This is the pressure housing of a clutch master cylinder, 50,000 a year, holding glycol fluid at 40 bar and a 1,140 N push on its closed end. From its firewall face on the bore axis, it locates in a 35 mm hole and takes two M8 studs (tightened to 18 Nm) 41 mm up-right and 31 mm down-left on a line 40° from horizontal; a 19 mm piston stops at 108 mm forward, its front seal's lip travelling from 44.8 to 74.8 mm and its rear seal's reaching 31.3 mm, while a 23.7 x 2 mm plate, a 24 mm retaining ring (rear face 20.4 mm behind) and a dust cover close the rear. The reservoir brings a 14 mm stem in a 20 mm rubber sleeve 42 mm forward, a 5 mm cross pin at 66 mm forward and 20 mm up, and a foot at 90 mm forward and 16 mm up; an M10 x 1 flared pipe joins from the left.

The bore must be sound at 40 bar, so I pour the body solid in A356 in sand and machine the bore. A pressure die casting would be cut into its porous core. T6 treatment gives the stud and pipe threads their strength.

The bore is 19.05 mm in a 29 mm barrel. Where the reservoir's well comes within 3.5 mm of the bore, hoop stress is 4 × 9.5 / 3.5 = 11 MPa. The flange is 7.5 mm thick, with a 10 mm bar from stud to stud, because the push on the closed end bends it there.

Two holes join well and bore. A 0.7 mm one at 46.1 mm sits just ahead of the front seal at rest; a 3 mm one at 34.5 mm stays ahead of the rear seal. The outlet, at 80 mm, lies beyond the front seal's travel.

A lug takes the cross pin and a flat pad the reservoir's foot. Cast faces have draft and rounded edges. Honing comes last and cleans the ports' edges.

The part in FreeCAD (millimetres):

```python
"""Body."""

import FreeCAD as App
import Part
from FreeCAD import Vector
from math import cos, radians, sin, sqrt, tan


def frame(origin, across, normal):
    return App.Placement(origin, App.Rotation(across, normal.cross(across), normal, "ZXY"))


CAST_DRAFT, CAST_FILLET, CAST_EDGE, ROOT_FILLET = 2, 2, 1.5, 4
BORE = 19.05
BARREL_D, BARREL_END, MOUTH = 29, 114, -27.5
SPIGOT_D, SPIGOT_DRAFT = 33, 1.5
BAND_D, BAND_START = 35, -10
FLOOR, FLOOR_D, FLOOR_LAND = 108, 18.75, 2
SEAT_D, SHOULDER, LEAD_IN, EDGE = 24, -16.5, 3, 0.5
CLIP_X = -20.4
GROOVE_D = 25.2
GROOVE_W = 1.3
BEAD_X = -25
BEAD_W = 0.9
FLANGE_R, FLANGE_T, FLANGE_DRAFT = 25.5, 7.5, 1.5
EAR_R, BAR_T, BOSS_R, BOSS_T = 11, 10, 9, 11
STUD_ANGLE, STUD_PLACES = 40, (31, -41)
M8 = 8
INLET_X, INLET_D, INLET_TOP = 42, 25.5, 25.5
WELL_D, WELL_FLOOR = 20, 13
PORT_X, PORT_D, PORT_SINK, FEED_X, FEED_D = 46.1, 0.7, 2, 34.5, 3  # compensating and feed holes
RIB_W, RIB_TOP = 5, 21.5
PIN_X = 66
PIN_Z = 20
PIN_D = 5
LUG_R, LUG_W = 5.5, 15
REST_X, REST_D, REST_TOP = 90, 14, 16
OUTLET_X, OUTLET_D, OUTLET_TOP = 80, 22, 29
OUTLET_THREAD, OUTLET_PITCH, OUTLET_SINK, SINK_ANGLE = 10, 1, 13, 120
OUTLET_FULL, TAP_LEAD = 7.25, 2  # depth of full thread, and the bottoming tap's lead beyond it in pitches
OUTLET_DEPTH, OUTLET_HOLE, DRILL_POINT = 10, 3.3, 118
OUTLET_TAPPED = OUTLET_FULL + TAP_LEAD * OUTLET_PITCH
X, Y, Z = Vector(1, 0, 0), Vector(0, 1, 0), Vector(0, 0, 1)
BARREL = frame(Vector(0, 0, 0), Y, X)
FLANGE = frame(Vector(0, 0, 0), Vector(0, cos(radians(STUD_ANGLE)), -sin(radians(STUD_ANGLE))), X)
INLET = frame(Vector(INLET_X, 0, 0), X, Z)
OUTLET = frame(Vector(OUTLET_X, 0, 0), X, Y)
REST = frame(Vector(REST_X, 0, 0), X, Z)


def slope(angle):
    return tan(radians(angle))


def line(start, end):
    return Part.LineSegment(start, end).toShape()


def arc(start, middle, end):
    return Part.Arc(start, middle, end).toShape()


def profile(corners, across):
    """An upright polygon through the corners; a third number rounds the corner."""
    points = [across * c[0] + Z * c[1] for c in corners]
    edges, last = [], points[0]
    for i in range(1, len(corners)):
        point = points[i]
        if len(corners[i]) == 3:
            radius = corners[i][2]
            back = (points[i - 1] - point).normalize()
            ahead = (points[(i + 1) % len(points)] - point).normalize()
            half = back.getAngle(ahead) / 2
            start = point + back * (radius / tan(half))
            middle = point + (back + ahead).normalize() * (radius / sin(half) - radius)
            end = point + ahead * (radius / tan(half))
            edges += [line(last, start), arc(start, middle, end)]
            last = end
        else:
            edges.append(line(last, point))
            last = point
    edges.append(line(last, points[0]))
    return Part.Face(Part.Wire(edges))


def turned(corners, on):
    """A solid of revolution about the frame's Z, from (radius, height) corners; a third number rounds the corner."""
    solid = profile(corners, X).revolve(Vector(0, 0, 0), Z, 360)
    solid.Placement = on
    return solid


def edges_in(shape, low, high):
    """The edges with their centres in the box."""
    box = App.BoundBox(*low, *high)
    return [e for e in shape.Edges if box.isInside(e.CenterOfMass)]


def countersunk(diameter, sink_diameter, depth, start, direction):
    """A drill with a 90 degree countersink."""
    hole = Part.makeCylinder(diameter / 2, depth, start, direction)
    return hole.fuse(Part.makeCone(sink_diameter / 2, 0, sink_diameter / 2, start, direction))


def tangent(near, far, apart):
    """The ends of the upper tangent to a circle at the origin and one along X."""
    c = (near - far) / apart
    return [(x + r * c, r * sqrt(1 - c * c)) for x, r in ((0, near), (apart, far))]


def flange():
    right, left = STUD_PLACES
    (x0, y0), (x1, y1) = tangent(FLANGE_R, EAR_R, right)
    (x2, y2), (x3, y3) = tangent(FLANGE_R, EAR_R, left)
    outline = Part.Wire([
        line(Vector(x0, y0, 0), Vector(x1, y1, 0)),
        arc(Vector(x1, y1, 0), Vector(right + EAR_R, 0, 0), Vector(x1, -y1, 0)),
        line(Vector(x1, -y1, 0), Vector(x0, -y0, 0)),
        arc(Vector(x0, -y0, 0), Vector(0, -FLANGE_R, 0), Vector(x2, -y2, 0)),
        line(Vector(x2, -y2, 0), Vector(x3, -y3, 0)),
        arc(Vector(x3, -y3, 0), Vector(left - EAR_R, 0, 0), Vector(x3, y3, 0)),
        line(Vector(x3, y3, 0), Vector(x2, y2, 0)),
        arc(Vector(x2, y2, 0), Vector(0, FLANGE_R, 0), Vector(x0, y0, 0)),
    ])
    part = Part.Face(outline).extrude(Z * (BAR_T + 1))
    # A raised bar runs from stud to stud; both levels fall away from its crest
    step = [(v, t - v * slope(FLANGE_DRAFT), 3) for v, t in ((EAR_R - 2, BAR_T), (EAR_R + 2, FLANGE_T))]
    end = (FLANGE_R + 1, FLANGE_T - (FLANGE_R + 1) * slope(FLANGE_DRAFT))
    half = [*step, end]
    section = profile(
        [(-FLANGE_R - 1, 0), (FLANGE_R + 1, 0), *half[::-1], (0, BAR_T), *[(-c[0], *c[1:]) for c in half]], Y
    )
    reach = 2 * FLANGE_R + EAR_R
    part = part.common(section.translated(X * -reach).extrude(X * (2 * reach)))
    # The upper rim, without the lines that run along the bar
    rim = [e for e in part.Edges if e.BoundBox.ZMin > 1 and e.BoundBox.YLength > 0.01]
    part = part.makeFillet(CAST_EDGE, rim)
    for place in STUD_PLACES:
        stud = frame(Vector(place, 0, 0), X, Z)
        part = part.fuse(
            turned([(0, BAR_T - 0.5), (BOSS_R, BAR_T - 0.5), (BOSS_R - 1, BOSS_T - 0.3, CAST_EDGE), (0, BOSS_T)], stud)
        )
    part.Placement = FLANGE
    return part


def body_outside():
    """The body without its bore and holes."""
    r, d = BARREL_D / 2, slope(CAST_DRAFT)
    body = turned([(0, 0), (r, 0), (r, BARREL_END - 0.7, 2.5), (0, BARREL_END)], BARREL)
    body = body.fuse(
        turned([(0, 0), (OUTLET_D / 2, 0), (OUTLET_D / 2, OUTLET_TOP, CAST_EDGE), (0, OUTLET_TOP)], OUTLET)
    )
    body = body.makeFillet(CAST_FILLET, edges_in(body, (OUTLET_X - 12, 9, -12), (OUTLET_X + 12, r + 0.5, 12)))
    body = body.fuse(
        turned([(0, 0), (INLET_D / 2 + INLET_TOP * d, 0), (INLET_D / 2, INLET_TOP), (0, INLET_TOP)], INLET)
    )
    body = body.makeFillet(CAST_FILLET, edges_in(body, (INLET_X - 14, -r, 4), (INLET_X + 14, r, r + 0.5)))
    body = body.fuse(flange())
    root_box = App.BoundBox(1, -r - 1, -r - 1, BAR_T + 1, r + 1, r + 1)
    body = body.makeFillet(ROOT_FILLET, [e for e in body.Edges if root_box.isInside(e.BoundBox)])
    # Rib from the flange to the inlet boss
    foot = RIB_W / 2 + RIB_TOP * d
    rib = profile([(-foot, 0), (foot, 0), (RIB_W / 2, RIB_TOP, 1), (-RIB_W / 2, RIB_TOP, 1)], Y)
    rib_start = FLANGE_T / 2  # within the flange
    body = body.fuse(rib.translated(X * rib_start).extrude(X * (INLET_X - rib_start)))
    rib_foot = edges_in(body, (5, -4, r - 1.5), (INLET_X, 4, r + 0.5))
    body = body.makeFillet(CAST_FILLET, [e for e in rib_foot if isinstance(e.Curve, Part.Line)])
    # Lug for the reservoir's pin, and the pad that its keel rests on
    lug_top = PIN_Z + LUG_R
    sections = []
    for z, grow in ((lug_top, 0), (LUG_R, PIN_Z * d)):
        x, y = LUG_R - 0.5 + grow, LUG_W / 2 + grow
        sections.append(Part.makePolygon([
            Vector(PIN_X - x, -y, z), Vector(PIN_X + x, -y, z), Vector(PIN_X + x, y, z),
            Vector(PIN_X - x, y, z), Vector(PIN_X - x, -y, z),
        ]))
    lug = Part.makeLoft(sections, True, True)
    lug = lug.makeFillet(
        LUG_R - 1, edges_in(lug, (PIN_X - LUG_R, -1, lug_top - 1), (PIN_X + LUG_R, 1, lug_top + 1))
    )
    body = body.fuse(lug)
    body = body.makeFillet(
        CAST_EDGE,
        edges_in(body, (PIN_X - LUG_R - 1, -LUG_W / 2 - 1, r - 4), (PIN_X + LUG_R + 1, LUG_W / 2 + 1, r + 0.5)),
    )
    rest_root = REST_D / 2 + (REST_TOP - BORE / 2) * slope(20)
    body = body.fuse(turned([(0, BORE / 2), (rest_root, BORE / 2), (REST_D / 2, REST_TOP), (0, REST_TOP)], REST))
    # Spigot, with the turned band that locates in the firewall
    root = SPIGOT_D / 2 + (BAND_START - MOUTH) * slope(SPIGOT_DRAFT)
    return body.fuse(
        turned([(0, MOUTH), (SPIGOT_D / 2, MOUTH, CAST_EDGE), (root, BAND_START - EDGE), (BAND_D / 2, BAND_START),
                (BAND_D / 2, 0), (0, 0)], BARREL)
    )


bore, seat, groove, well = BORE / 2, SEAT_D / 2, GROOVE_D / 2, WELL_D / 2
major, drill, sink = OUTLET_THREAD / 2, (OUTLET_THREAD - OUTLET_PITCH) / 2, OUTLET_SINK / 2
tapped, deep = OUTLET_TOP - OUTLET_TAPPED, OUTLET_TOP - OUTLET_DEPTH
body = body_outside()
# Bore, with the seat for stop plate, circlip and boot
grooves = [p for x, w in ((BEAD_X, BEAD_W), (CLIP_X, GROOVE_W)) for p in ((seat, x), (groove, x), (groove, x + w), (seat, x + w))]
body = body.cut(
    turned([(0, MOUTH), (seat + EDGE, MOUTH), (seat, MOUTH + EDGE), *grooves, (seat, SHOULDER), (bore + LEAD_IN * slope(15), SHOULDER),
            (bore, SHOULDER + LEAD_IN), (bore, FLOOR - FLOOR_LAND), (FLOOR_D / 2, FLOOR - FLOOR_LAND), (FLOOR_D / 2, FLOOR), (0, FLOOR)],
           BARREL)
)
# Well for the grommet, and the two holes from it into the bore
body = body.cut(
    turned([(0, WELL_FLOOR), (well, WELL_FLOOR), (well, INLET_TOP - EDGE), (well + EDGE, INLET_TOP), (0, INLET_TOP)], INLET)
)
body = body.cut(Part.makeCylinder(FEED_D / 2, bore, Vector(FEED_X, 0, WELL_FLOOR), -Z))
body = body.cut(countersunk(PORT_D, PORT_SINK, bore, Vector(PORT_X, 0, WELL_FLOOR), -Z))
# Outlet port, pin hole and stud holes
body = body.cut(
    turned([(0, 0), (OUTLET_HOLE / 2, 0), (OUTLET_HOLE / 2, deep - (drill - OUTLET_HOLE / 2) / slope(DRILL_POINT / 2)), (drill, deep), (drill, tapped),
            (major, tapped), (major, OUTLET_TOP - (sink - major) / slope(SINK_ANGLE / 2)), (sink, OUTLET_TOP), (0, OUTLET_TOP)], OUTLET)
)
body = body.cut(Part.makeCylinder(PIN_D / 2, 2 * LUG_W, Vector(PIN_X, -LUG_W, PIN_Z), Y))
for place in STUD_PLACES:
    body = body.cut(countersunk(M8, M8 + 2 * EDGE, 2 * BOSS_T, FLANGE.multVec(Vector(place, 0, 0)), X))

result = body
Part.show(result)
```
